A small servo drives a robot's wrist through a toothed belt. It needs a mount that also sets the belt's tension.

- Motor: 40 mm square flange, 5 mm thick, pilot Ø30 × 2.5. Four M3 × 8 screws come through the flange from the motor side, on Ø46 at 45°.
- Housing: a flat floor with a window 64 mm along the belt by 48 mm across, through which the motor hangs. Four M4 threads lie round it, 76 × 50 mm, centred on the motor.
- The bay is 77 mm wide across the belt.
- Adjustment: 1.5 mm each way along the belt.
- Belt pull: about 85 N at peak torque, besides its tension.
- Enclosed and dry; 1,000 pieces a year.

The motor's screws arrive from behind, so the plate itself must carry the threads. Only 3 mm of an M3 × 8 screw is left past the 5 mm flange. That is one diameter, which suits steel better than aluminium. So the plate is 4 mm S235, laser cut, tapped in a jig and zinc plated.

It measures 92 × 66 mm. It overlaps the window by 14 mm at each end and 9 mm at each side, and fits the 77 mm bay. A 30.2 mm hole centres the motor's pilot.

Four slots, 7.5 × 4.5 mm, run along the belt. They give the M4 screws the 1.5 mm each way, plus their usual clearance, and keep the motor square while it is drawn back.

The model, in build123d:

```python
"""J5 motor plate."""

import math
from typing import NamedTuple
from build123d import *

STOCK = 3
LEAD_IN = 0.5
MARK_WIDTH, MARK_DEPTH, MARK_LENGTH = 2, 1, 8  # witness marks
PIN_PLAY, PIN_TRAVEL = 0.03, 1  # of a clocking pin in its slot, across and along
PITCH = {3: 0.5, 4: 0.7, 5: 0.8, 6: 1, 8: 1.25, 10: 1}
CLEARANCE = {3: 3.4, 4: 4.5, 5: 5.5, 6: 6.6, 8: 9}
SUNK_HEAD = 2.24  # ISO 10642: head over thread
DOWN = (Align.CENTER, Align.CENTER, Align.MAX)


def polar(radius, angle):
    return radius * math.cos(math.radians(angle)), radius * math.sin(math.radians(angle))


def ring(pcd, count, start=0):
    return [polar(pcd / 2, start + 360 * k / count) for k in range(count)]


def corners(width, height):
    return [(u * width / 2, v * height / 2) for u, v in ((1, 1), (-1, 1), (-1, -1), (1, -1))]


class Holes(NamedTuple):
    """Like holes in one face. Tapped ones have the thread's diameter and length."""
    face: Plane
    spots: list
    d: float
    depth: float
    tapped: bool = False

    @property
    def drilled(self):
        return self.depth + 2.5 * PITCH[self.d] if self.tapped else self.depth

    def places(self, lift=0):
        return [self.face.location * Pos(u, v, lift) for u, v in self.spots]


class Mark(NamedTuple):
    """A witness mark: a groove along the face's x."""
    face: Plane
    length: float = MARK_LENGTH


class PinSlot(NamedTuple):
    """A slot along the face's x for a pin that only clocks. It points at the pilot or the pin that locates, so that their distance may scatter."""
    face: Plane
    d: float
    depth: float

    @property
    def floor(self):
        return slot(self.face.offset(-self.depth), self.d + PIN_TRAVEL, self.d + PIN_PLAY)


def machine(*features):
    """Cuts holes, slots, seats and marks out of the piece that is being built."""
    for f in features:
        if isinstance(f, Holes):
            with Locations(*f.places()):
                Cylinder(f.d / 2, f.depth, align=DOWN, mode=Mode.SUBTRACT)
                if f.tapped:
                    Cylinder((f.d - PITCH[f.d]) / 2, f.drilled, align=DOWN, mode=Mode.SUBTRACT)
        elif isinstance(f, PinSlot):
            extrude(f.floor, f.depth, mode=Mode.SUBTRACT)
        elif isinstance(f, Mark):
            extrude(slot(f.face.offset(-MARK_DEPTH), f.length + MARK_WIDTH, MARK_WIDTH), 3 * MARK_DEPTH, mode=Mode.SUBTRACT)
        else:
            profile, floor = [(0, 2 * STOCK), (f.faced / 2, 2 * STOCK), (f.faced / 2, 0)], 0
            for d, depth, lead in f.steps:
                profile += [(d / 2 + LEAD_IN, floor), (d / 2, floor - LEAD_IN)] if lead else [(d / 2, floor)]
                floor = -depth
                profile.append((d / 2, floor))
            turn([*profile, (0, floor)], f.face, Mode.SUBTRACT)


def turn(profile, plane=Plane.XY, mode=Mode.ADD):
    """Revolves (radius, height) points about the plane's normal, in the piece that is being built."""
    section = Plane(plane.origin, x_dir=plane.x_dir, z_dir=-plane.y_dir)
    revolve(polygon(section, list(dict.fromkeys(profile))), Axis(plane.origin, plane.z_dir), mode=mode)


def polygon(plane, points):
    """A sketch through (u, v) or (u, v, corner radius) points."""
    area = sum(a[0] * b[1] - a[1] * b[0] for a, b in zip(points, points[1:] + points[:1]))
    with BuildSketch(plane) as sketch:
        Polygon(*[p[:2] for p in (points if area > 0 else points[::-1])], align=None)
        for u, v, radius in (p for p in points if len(p) == 3):
            fillet(sketch.vertices().sort_by_distance((u, v, 0))[0], radius)
    return sketch.sketch


def panel(plane, u0, u1, v0, v1, radius=0):
    return polygon(plane, [(u, v, radius) if radius else (u, v) for u, v in ((u0, v0), (u1, v0), (u1, v1), (u0, v1))])


def slot(plane, length, width):
    with BuildSketch(plane) as sketch:
        SlotOverall(length, width)
    return sketch.sketch


MOTOR_PLUG = (17, 9, 14)
WRIST_PLUG = (13, 8, 10)
SOCKET_LENGTH = 16


class Servo(NamedTuple):
    """Flanged AC servo with oil seal, brake and encoder. Origin on the flange face, shaft along +z, socket on +y."""
    watts: int
    frame: float
    flange: float
    pilot: float
    pcd: float
    screw: int
    shaft: float
    shaft_length: float
    key: tuple  # DIN 6885: width, depth in the shaft, length
    lengths: tuple  # motor, brake, encoder
    socket: float  # its height
    grams: int
    seal: tuple = ()  # DIN 3760 A, on the shaft's shoulder
    end_screw: int = 0  # thread in the shaft's end
    plug: tuple = MOTOR_PLUG
    socket_on: int = 2  # the encoder, or 1, the brake
    tailward: bool = False  # the socket opens to the tail, not to the flange

    @property
    def spots(self):
        return ring(self.pcd, 4, 45)

    @property
    def mouth(self):
        """The socket's mouth; the lead leaves along its +z."""
        front = -sum(self.lengths[:self.socket_on]) - 2
        return Location((0, (self.frame + self.socket) / 2, front - SOCKET_LENGTH * self.tailward), (0, 180 * self.tailward, 0))


SERVO_100 = Servo(100, 40, 5, 30, 46, 3, 8, 25, (2, 1.2, 14), (50, 26, 20), 8, 600, plug=WRIST_PLUG, socket_on=1, tailward=True)
SERVO_150 = SERVO_100._replace(watts=150, lengths=(62, 26, 20), grams=700, socket_on=2)
SLOT_TRAVEL = 3
J5_PLATE, J5_PLATE_SPOTS = (92, 66, 4), corners(76, 50)


def span(size):
    """A rectangle's limits about its middle."""
    return -size[0] / 2, size[0] / 2, -size[1] / 2, size[1] / 2


def plate(outline, thickness, holes=(), sunk=(), tapped=(), windows=()):
    """A flat piece. holes, sunk and tapped list (spots, diameter or thread)."""
    top = Plane.XY.offset(thickness)
    with BuildPart() as flat:
        extrude(outline, thickness)
        for window in windows:
            extrude(window, thickness, mode=Mode.SUBTRACT)
        machine(*(Holes(top, spots, d, thickness) for spots, d in (*holes, *tapped)))
        for spots, d in sunk:
            with Locations(*Holes(top, spots, d, thickness).places()):
                CounterSinkHole(CLEARANCE[d] / 2, SUNK_HEAD * d / 2, counter_sink_angle=90)
    return flat.part


def square_plate(size, corner=3, **features):
    return plate(panel(Plane.XY, *span(size), corner), size[2], **features)


size = J5_PLATE
corner = 4
servo = SERVO_150
spots = J5_PLATE_SPOTS
screw = 4

slots = [slot(Plane((x, y, 0), z_dir=(0, 0, 1), x_dir=(1, 0, 0)), CLEARANCE[screw] + SLOT_TRAVEL, CLEARANCE[screw]) for x, y in spots]

result = square_plate(size, corner, holes=[([(0, 0)], servo.pilot + 0.2)], tapped=[(servo.spots, servo.screw)], windows=slots)
```
